- Turns a hip servo's torque into the push of a link that raises a robot's leg.
- Measure from the horn's face, z = 0, on the servo axis, mm.
- Horn: 39 mm disc, four M3 × 12 screws on a 28 mm circle, one of them in line with the link pin.
- Link pin: 44 mm from the axis. An 8 × 4.3 × 15 spacer is clamped by an M4 bolt; its far end stands at z 18. The 7 mm thick link turns on it, centred at z 14.
- Outer bearing: a fixed plate from z 21.5 to 28.5, with an 8.3 mm bore on the servo axis. A second such spacer runs in it, out to z 29, held by a 4.2 × 25 screw.
- Near the axis the link leaves a 36 mm circle free.
- Loads: 7.8 N m at stall, until the servo's fuse opens; 5.2 N m for ten seconds in a minute; 2 N m lasting. At stall, link force up to 530 N, nearly along the crank at the end of its 175° turn: a push when the leg is raised, a pull when it is driven down.
- Ten a year, for indoor use.

The link's force acts at z 14, well outside the horn. An 18 mm boss therefore rises from the hub to z 21 and carries the second spacer, so that the force lies between the servo and the outer bearing. The boss stops 0.5 mm short of the plate.

The arm is 10 mm thick and tapers from a 36 mm hub to an 18 mm wide tip. Both spacers are sunk 7 mm into the plastic. Their seats take the side load, and the screws only clamp. Across the pin's seat about 109 mm² remains, so 530 N gives 4.9 MPa. The link also acts 9.35 mm outside the middle of that section and bends it with 5 N m; at 950 mm⁴ this adds 28 MPa. The sum, 33 MPa, leaves a factor of 1.5 to the 50 MPa or so of PLA along its layers: enough for a short stall, not for a lasting one. The servo's fuse ends a stall. The 5.2 N m that is held for ten seconds gives 22 MPa, and the lasting 2 N m gives 8 MPa.

The horn screws grip 5.6 mm, which leaves 6.4 mm of an M3 × 12 for the horn. Their heads sit in bores just outside the boss, where a driver reaches them.

I print it flat in solid PLA. The arm's load then runs along the layers, and there is no sparse filling around the seats.

The model, in CadQuery:

```python
"""Hip crank. Its journal runs in the hip guard, the fixed plate outside the link, so that the link's force lies between two bearings."""

import math
import cadquery as cq

GIANT = {"circle": 28}  # quarter-scale case, holes 75 x 18
HIP_LINKAGE = {
    "crank": 44,
    "face": -39,
    "crank_t": 10,
    "hub": 18,
    "tip": 9,
    "bush": (8, 4.3, 15),
    "sunk": 7,
    "bolt_hole": 4.5,
}  # servo turns 175 degrees
SLIP = 0.15
LEAD_IN = 0.6
PILOT = {2.2: 1.7, 2.9: 2.3, 3.5: 2.7, 4.2: 3.3}
CLEAR_M3 = 3.4
HEAD_BORE = 6.2
HIP_CRANK_GRIP = 5.6
GUARD_X = (-67.5, -60.5)
GUARD_BOSS = 18


def polar(radius, angle):
    return radius * math.cos(math.radians(angle)), radius * math.sin(math.radians(angle))


def lobe(ra, rb, distance):
    """Two circles and their tangents."""
    spread = math.degrees(math.acos((ra - rb) / distance))
    ax, ay = polar(ra, spread)
    bx, by = polar(rb, spread)
    return (
        cq.Workplane("XY")
        .moveTo(ax, ay)
        .threePointArc((-ra, 0), (ax, -ay))
        .lineTo(distance + bx, -by)
        .threePointArc((distance + rb, 0), (distance + bx, by))
        .close()
    )


def spacer_seat(body, d, place, depth):
    """A sunk spacer takes the side load, which its screw then does not feel."""
    bore = d + SLIP
    return (
        body.copyWorkplane(cq.Workplane("XY", origin=place))
        .pushPoints([(0, 0)])
        .cskHole(bore, bore + 2 * LEAD_IN, 90, depth)
    )


def link_pin(body, linkage, place):
    """The bolt's hole through a crank or lever, and the seat of its spacer; place is on the link's side."""
    body = (
        body.copyWorkplane(cq.Workplane("XY", origin=place))
        .pushPoints([(0, 0)])
        .hole(linkage["bolt_hole"])
    )
    return spacer_seat(body, linkage["bush"][0], place, linkage["sunk"])


def crank_arm(linkage):
    """Origin on the horn's face; the arm runs along x."""
    arm = (
        lobe(linkage["hub"], linkage["tip"], linkage["crank"])
        .extrude(linkage["crank_t"])
        .faces("<Z or >Z")
        .edges()
        .chamfer(LEAD_IN)
    )
    return link_pin(arm, linkage, (linkage["crank"], 0, linkage["crank_t"]))


top, end = HIP_LINKAGE["face"] - GUARD_X[1] - 0.5, HIP_LINKAGE["face"] - (GUARD_X[0] - 0.5)
crank = crank_arm(HIP_LINKAGE).union(cq.Workplane("XY").circle(GUARD_BOSS / 2).extrude(top))
crank = spacer_seat(crank, HIP_LINKAGE["bush"][0], (0, 0, top), top - end + HIP_LINKAGE["bush"][2])
crank = (
    crank.copyWorkplane(cq.Workplane("XY", origin=(0, 0, end)))
    .pushPoints([(0, 0)])
    .hole(PILOT[4.2], 25 + 1)
)
crank = (
    crank.copyWorkplane(cq.Workplane("XY", origin=(0, 0, HIP_LINKAGE["crank_t"])))
    .polarArray(GIANT["circle"] / 2, 0, 360, 4)
    .cboreHole(CLEAR_M3, HEAD_BORE, HIP_LINKAGE["crank_t"] - HIP_CRANK_GRIP)
)

result = crank
```
